- Body of a drone's folding leg, holding its drive.
- Datum on the leg's axis: x outward, y up the leg; all parts but wire and switches centred across it.
- Swings in a 24.4 mm gap on an 8 mm pin, with a 10 mm sleeve bonded in at (9.5, 9).
- Tube, 18 mm, ends at y −113; hard landings bend it with 123 N m.
- M6 screw along y at x −4.5, in an 8 mm flanged bush whose seat faces down at y −32.
- Nut 12 wide, 14 high, 24.2 across; its centre runs from y −14.5 to 12.2, plus 1 mm each end. It pushes inward with 6.7 kN in a landing.
- Thrust bearing, 12 mm across, sits on a 17 × 3 mm plate with its underside at y −43.6.
- Gear motor 12 × 10 × 24 from y −49.6 down.
- Below y −25.5 a 2 mm cover carries two switches, worked by a 2 mm wire from the nut; the wire runs at x −8, and wire and switches lie 7.1 mm off centre, toward the cover.
- Leads come in through the outer wall at y −74, in a grommet for a 6 mm hole.
- 80 a year.

The heavy loads are at the top, so everything above y −32 stays solid. Pivot hole and nut slot are cut in that one piece, and the cover carries no leg load. I mill it from 7075-T6, 24 mm thick, to swing in the 24.4 mm gap.

The slot is 12.05 mm wide. The nut pushes inward, where the wall is 6.5 mm thick; 3 mm remains between slot and pivot hole. The slot's ends are the nut's final stops.

Below the head, a room with 2 mm walls opens to one side, so the bearing, its plate and the motor are laid in and not threaded through. Two ledges carry the plate. The motor lies in a nest 12.1 mm wide, and a groove lets the wire past.

The tube enters a socket 28 mm long, bored 18.1 mm, with a cross-bolt and four set screws to take out play.

The 3 mm floor between socket and room is too thin to carry the leg's bending alone. Of the tube's 123 N m the back wall takes about a fifth; the rest puts 3 kN in each side wall, 34 mm apart. The outer one stands 7 mm beyond a socket 22 mm wide, so the floor, 24 × 3 mm, would bend with 21 N m: 580 MPa, where 7075-T6 yields at about 500. So the socket's top 10 mm is a shoulder as wide as the box, 36 mm. With the floor it is 13 mm thick, and 21 N m on 22 × 13 mm gives 34 MPa. It stays 22 mm deep for the set screws, and adds 10 g.

The part in CadQuery (millimetres):

```python
"""Retract housing. Lies on its side: y runs up the leg, the open side looks to +z."""

from math import cos, radians, sin, sqrt
import cadquery as cq

PITCH = {2: 0.4, 2.5: 0.45, 3: 0.5, 4: 0.7, 5: 0.8, 6: 1}
CLEAR = {2.5: 2.9, 3: 3.4, 4: 4.5}
BOND = 0.1
PIN_PLAY = 0.05  # the nut's play in the width of its slot
LEG_SPLAY = 19
LEG_D = 18
LEG_RANGE = 90 - LEG_SPLAY
CASE_IN, CASE_OUT, CASE_T, CASE_WALL, CASE_L, CASE_END = -17, 19, 24, 2, 113, 3
CASE_TOP, CASE_CORNER, HEAD_Z, COVER_Z = 23, 8, -32, -25.5  # the head is solid, and has the pivot and the nut's slot in one piece
SOCKET_W, SOCKET_CORNER, SOCKET_L, SOCKET_BOLT, SOCKET_SET = 22, 8, 28, 15, (5, 5)
SOCKET_SHOULDER = 10  # so far down the socket is as wide as the box, and takes the leg's bending out to the side walls
CASE_SCREWS, CASE_BOSS = [(15.5, -85), (-13.5, -107), (-13.5, -28.5), (15.5, -28.5)], (7, 6)
CASE_VENT, CASE_LEAD_Z, CASE_LEAD_D, ROOM_CORNER = (-5, -86, 12, 3), -74, 6, 2.2
PIVOT = (9.5, 9)
CRANK = 24
LINK_L = 14
SLEEVE_D = 10
OVERTRAVEL = 1  # from where a switch stops the nut to the end of its slot; with the leg down, dead centre lies half way
SCREW_X, NUT_Z = PIVOT[0] - LINK_L, PIVOT[1] - CRANK + OVERTRAVEL / 2
COLLAR = (11, 2.5)
NUT_D = 14
NUT_W = 12
SLOT_CORNER = 3
BUSH_D = 8
BUSH_FLANGE = (12, 1.5)
THRUST_BEARING, THRUST_PLATE, THRUST_SLOT = (6, 12, 4.5), (17, 3), 7  # F6-12M on a horseshoe plate: takes the screw's thrust while the leg is lifted
COLLAR_TOP = HEAD_Z - BUSH_FLANGE[1] - 0.1
BEARING_Z = COLLAR_TOP - COLLAR[1] - THRUST_BEARING[2]
LEDGE_Z, CHAMBER_FLOOR = BEARING_Z - THRUST_PLATE[1], -THRUST_BEARING[1] / 2 - 0.2
N20 = (12, 10, 24)
NEST_END = -71
NEST_OUT = 8
NEST_TOP = 1
SWITCH = (12.8, 6.5, 5.8)
STRIKER_X = -3.5
STRIKER_GROOVE = 2.6
STRIKER_Z = CASE_T / 2 - CASE_WALL - SWITCH[2] / 2
SIDES = (1, -1)


def polar(radius, angle):
    return radius * cos(radians(angle)), radius * sin(radians(angle))


def nut_height(lift):
    """Where the nut stands with the leg lifted by that angle."""
    across, down = polar(CRANK, 90 - lift)
    return PIVOT[1] - down + sqrt(LINK_L**2 - (LINK_L - across) ** 2)


STROKE = nut_height(LEG_RANGE) - NUT_Z
SET_SCREWS = [(side * SOCKET_SET[0], -CASE_L - SOCKET_SET[1]) for side in SIDES]


def block(x, y, z):
    """A box between two values on each axis."""
    return cq.Workplane("XY", origin=(x[0], y[0], z[0])).box(
        x[1] - x[0], y[1] - y[0], z[1] - z[0], centered=False
    )


def case_room(bottom, x, y):
    """The room under the cover, from that level up, round its screws' bosses and a rectangle, given by its spans along x and y."""
    left, right, floor = CASE_IN + CASE_WALL, CASE_OUT - CASE_WALL, CASE_END - CASE_L
    height = (bottom, bottom + CASE_T)
    bosses = (
        cq.Workplane("XY", origin=(0, 0, bottom))
        .pushPoints(CASE_SCREWS[:2])
        .rect(*CASE_BOSS)
        .extrude(CASE_T)
    )
    return (
        block((left, right), (floor, HEAD_Z), height)
        .cut(bosses)
        .edges("|Z exc (<X or >X or <Y or >Y)")
        .fillet(1)
        .cut(block(x, y, height))
        .edges("|Z and (<X or >X or <Y or >Y)")
        .fillet(ROOM_CORNER)
    )


half, inside, nest = CASE_T / 2, CASE_T / 2 - CASE_WALL, N20[0] / 2 + 0.05

case = (
    block((CASE_IN, CASE_OUT), (-CASE_L, CASE_TOP), (-half, half))
    .edges("|Z and >Y")
    .fillet(CASE_CORNER)
)
nut_slot = (
    cq.Workplane("XY", origin=(SCREW_X, NUT_Z + STROKE / 2, 0))
    .box(NUT_W + PIN_PLAY, STROKE + NUT_D + 2 * OVERTRAVEL, CASE_T)
    .edges("|Z")
    .fillet(SLOT_CORNER)
)
case = (
    case.cut(nut_slot)
    .cut(cq.Workplane("XY").moveTo(*PIVOT).circle(SLEEVE_D / 2).extrude(half, both=True))
    .cut(cq.Workplane("XY").moveTo(*CASE_VENT[:2]).slot2D(*CASE_VENT[2:]).extrude(half, both=True))
)

# rebate for the cover
case = case.cut(block((CASE_IN, CASE_OUT), (CASE_END - CASE_L, COVER_Z), (inside, half)))
case = case.cut(case_room(-inside, (CASE_IN, NEST_OUT), (NEST_END, HEAD_Z)))
case = case.cut(case_room(NEST_TOP, (CASE_IN, SCREW_X - nest), (NEST_END, LEDGE_Z)))

# the thrust bearing's chamber, and the way that it comes in
chamber_half = SCREW_X - CASE_IN - CASE_WALL
chamber_height = (CHAMBER_FLOOR, CHAMBER_FLOOR + CASE_T)
chamber = (
    block((SCREW_X - chamber_half, SCREW_X + chamber_half), (LEDGE_Z, HEAD_Z), chamber_height)
    .edges("|Z")
    .fillet(ROOM_CORNER)
)
case = case.cut(chamber).cut(
    block((SCREW_X - THRUST_SLOT / 2, SCREW_X + THRUST_SLOT / 2), (NEST_END, LEDGE_Z), chamber_height)
)

# the motor's nest
case = case.cut(block((SCREW_X - nest, SCREW_X + nest), (NEST_END, LEDGE_Z), (-N20[1] / 2, inside)))
groove = [SCREW_X + STRIKER_X + way * STRIKER_GROOVE / 2 for way in (-1, 1)]
case = case.cut(block(groove, (HEAD_Z, NUT_Z), (STRIKER_Z - STRIKER_GROOVE / 2, half)))

socket = (
    cq.Workplane("XZ", origin=(0, -CASE_L, 0))
    .rect(SOCKET_W, SOCKET_W)
    .extrude(SOCKET_L)
    .edges("|Y")
    .fillet(SOCKET_CORNER)
)
# the socket's shoulder
shoulder = block(
    (CASE_IN, CASE_OUT), (-CASE_L - SOCKET_SHOULDER, -CASE_L), (-SOCKET_W / 2, SOCKET_W / 2)
)
case = case.union(socket.union(shoulder))

case = (
    case.cut(cq.Workplane("XZ", origin=(0, -CASE_L, 0)).circle((LEG_D + BOND) / 2).extrude(SOCKET_L))
    .cut(cq.Workplane("XY").moveTo(0, -CASE_L - SOCKET_BOLT).circle(CLEAR[3] / 2).extrude(half, both=True))
    .cut(cq.Workplane("XZ", origin=(SCREW_X, CASE_TOP, 0)).circle(BUSH_D / 2).extrude(CASE_TOP - HEAD_Z))
    .cut(cq.Workplane("YZ", origin=(CASE_OUT, CASE_LEAD_Z, 0)).circle(CASE_LEAD_D / 2).extrude(-CASE_WALL))
)

# blind threads at their major diameter, with two pitches of core hole below them
screws = cq.Workplane("XY", origin=(0, 0, inside)).pushPoints(CASE_SCREWS)
case = case.cut(screws.circle((2.5 - PITCH[2.5]) / 2).extrude(-(6 + 2 * PITCH[2.5])))
case = case.cut(
    cq.Workplane("XY", origin=(0, 0, inside)).pushPoints(CASE_SCREWS).circle(2.5 / 2).extrude(-6)
)
case = case.cut(cq.Workplane("XY").pushPoints(SET_SCREWS).circle(3 / 2).extrude(half, both=True))

result = case
```
